A wire-mesh tire needs a dish at each side to hold the mesh from within. Measure from the wheel's middle plane and axle.

- A notched ring, 1.5 mm thick, ends 3 mm from the middle plane. Your dish presses on it and on the wire loops, whose bends are centred on 190.5 mm radius and reach in to 187 mm. 32 M4 screws on a 366 mm circle pass through all.
- The mesh rises from 195 mm radius near that face to 204 mm radius at 67 mm height, then flares outward at 45°. Support it there without pinching it.
- On one side of the wheel, a disc of 378 mm diameter bears on your outer face, from 175 mm radius outward.

The wheel passes 125 N m and takes knocks of 900 N. People handle it by the edge. We need 16 a year and cannot pay for press tools.

Sixteen a year suit spinning: one turned former serves both sides of the wheel, because the two dishes are alike. 5052 sheet, 1.5 mm thick, forms well over it.

The flat floor runs from 174 to 189.5 mm radius, where the rounding of the corner begins. That covers the disc's seat and the inner ends of the wire loops. Its 32 holes of 4.5 mm stand 36 mm apart, close enough for a thin floor to press evenly on the wires.

From there the wall rises steeply to about 68 mm height and turns into a 45° lip, 436 mm across. Wall and lip follow the mesh with 0.5 mm of play, so spinning errors don't pinch it. Corners have a 4 mm radius, which the sheet can follow without thinning sharply. The lip also stiffens the open edge. That edge is trimmed and broken on the spinning lathe, since hands grip it.

The part in CadQuery (millimetres):

```python
"""Rim."""

from math import asin, copysign, cos, hypot, radians, sin, sqrt
import cadquery as cq

CLEAR = {3: 3.4, 4: 4.5, 5: 5.5, 6: 6.6, 8: 9}  # clearance holes, ISO 273 medium
TIRE_CENTRE_R = 291  # middle of the carcass's round section
TIRE_SECTION_R = 113  # to the middle of the wires at their crimps
WIRES, WIRE_D = 200, 1.1
WIRE_ANGLE = 45  # to the meridian, on the crown
FLOAT = 5
CRIMPS = 7  # from the crown to each rim
ROW_TURN = 180 / WIRES  # round the axle, from one row of crossings to the next
RIM_T = 1.5
RIM_BORE_R, RIM_FLOOR_R, RIM_WALL_R, RIM_LIP_R = 174, 193, 202, 217
RIM_FILLET = 4
BEAD_RING_T = 1.5  # thinner than the two layers of wire, so that the rim's screws clamp them
FLARE_PLAY = 0.5  # from the mesh to each spun flare
RIM_FACE = 2 * RIM_T + BEAD_RING_T
RIM_SCREWS, RIM_SCREW_R = 32, 183


def circle_of(radius, count, start=0):
    return [(radius * cos(radians(start + 360 * k / count)), radius * sin(radians(start + 360 * k / count))) for k in range(count)]


def spun_section(points, thickness):
    """A spun wall whose inside runs through points, from the clamped face outward."""
    normals = []
    for (x0, z0), (x1, z1) in zip(points, points[1:]):
        length = hypot(x1 - x0, z1 - z0)
        normals.append(((z1 - z0) / length, (x0 - x1) / length))

    outside, fillets = [], []
    for (x, z), (ax, az), (bx, bz) in zip(points, normals[:1] + normals, normals + normals[-1:]):
        mitre = thickness / (1 + ax * bx + az * bz)
        outside.append((x + mitre * (ax + bx), z + mitre * (az + bz)))
        turn = ax * bz - az * bx
        fillets.append((((x, z), RIM_FILLET), (outside[-1], RIM_FILLET + copysign(thickness, turn))))

    section = cq.Sketch().polygon([*points, *reversed(outside), points[0]])
    for corner in fillets[1:-1]:
        for point, radius in corner:
            section = section.reset().vertices(cq.selectors.NearestToPointSelector((*point, 0))).fillet(radius)
    return section.reset()


def row_angle(row, steps=30):
    """Degrees of the section from the crown to a row of crossings: the mesh closes like a pantograph toward the rim."""
    spread = sin(radians(WIRE_ANGLE)) / (TIRE_CENTRE_R + TIRE_SECTION_R)
    step, angle = row * ROW_TURN / spread / TIRE_SECTION_R / steps, 0
    for _ in range(steps):
        angle += step * cos(asin(spread * (TIRE_CENTRE_R + TIRE_SECTION_R * cos(radians(angle + step / 2)))))
    return angle


def in_section(row, height=0):
    """Where a row lies in the plane xz, height above the middle of the crimps."""
    angle = radians(row_angle(row))
    return TIRE_CENTRE_R + (TIRE_SECTION_R + height) * cos(angle), (TIRE_SECTION_R + height) * sin(angle)


def crimp_rows(layer):
    """Where a wire changes from over to under or back. In the rims, layer 0 lies outside and layer 1 inside."""
    return [FLOAT // 2 + FLOAT * k + (CRIMPS - k + layer) % 2 for k in range(CRIMPS)]


def flare_z(r, depth):
    """Height at radius r of the 45 degree flare that lies depth outside the outer wires."""
    last_x, last_z = in_section(crimp_rows(0)[-1])
    return last_z + r - last_x + sqrt(2) * depth


RIM_PROFILE = [(RIM_BORE_R, RIM_FACE), (RIM_FLOOR_R, RIM_FACE), *((r, flare_z(r, WIRE_D / 2 + FLARE_PLAY + RIM_T)) for r in (RIM_WALL_R, RIM_LIP_R))]
RIM_HOLES = circle_of(RIM_SCREW_R, RIM_SCREWS)

holes = cq.Workplane("XY").pushPoints(RIM_HOLES).circle(CLEAR[4] / 2).extrude(2 * RIM_FACE)
rim = (
    cq.Workplane("XZ")
    .placeSketch(spun_section(RIM_PROFILE, RIM_T))
    .revolve(360, (0, 0, 0), (0, 1, 0))
    .cut(holes)
)

result = rim
```
